The battery hatch of a transfer cart is a 10 mm plate, flush with the deck, and machines get set down on it. It needs stiffening underneath, in four lines 240 apart.

The plate rests at both ends on cross members. Their flat upright backs face each other 610 apart and run 160 down from the plate's underside. Batteries and their boots stand below, so keep within 100 of the plate.

One foot of a 5 t load may land anywhere: 12.3 kN on 100 x 100.

The hatch weighs over 50 kg and comes down on a crane hook, swinging a little. It should find its own place lengthwise, without anyone's fingers in the gap. 240 stiffeners a year.

With a foot in mid-span over one rib, the moment is 12.3 kN × (610/4 − 100/8) mm = 1.7 kN m. A rib of 10 x 80 S235, welded under its 240 mm share of the plate, makes a T of 1.66 million mm⁴. Its lower edge then sees 76 MPa, and it stays 20 inside the allowed depth.

The ends do the guiding. At the top the rib is 604 long, which leaves 3 mm to each cross member. Below the first 10 mm, each end slopes in by 40 over a height of 70, about 60 degrees. The lower edge is only 524 long, so the hatch can arrive up to 43 mm off and still enter. The slopes then slide it to the middle as the hook lowers.

Laser cutting gives this outline from plate at no extra cost, and the rib needs no further work before welding.

The part in build123d (millimetres):

```python
"""Hatch rib."""

from build123d import *

PLATE = 10
HATCH_GAP = 3
HATCH_RIB_H = 80
HATCH_RAMP = 40
CROSS_YS = (275, 885, 1495)  # backs of the cross members, from the middle of the cart; the hatch lies between the first two
HATCH_RIB_L = CROSS_YS[1] - CROSS_YS[0] - 2 * HATCH_GAP


def mirrored(half):
    """A whole outline from its right half, which is given from the bottom up."""
    return [*half, *((-x, y) for x, y in reversed(half))]


with BuildPart() as rib:
    with BuildSketch():
        Polygon(*mirrored([(HATCH_RIB_L / 2 - HATCH_RAMP, -HATCH_RIB_H), (HATCH_RIB_L / 2, -PLATE), (HATCH_RIB_L / 2, 0)]), align=None)
    extrude(amount=PLATE)

result = rib.part
```
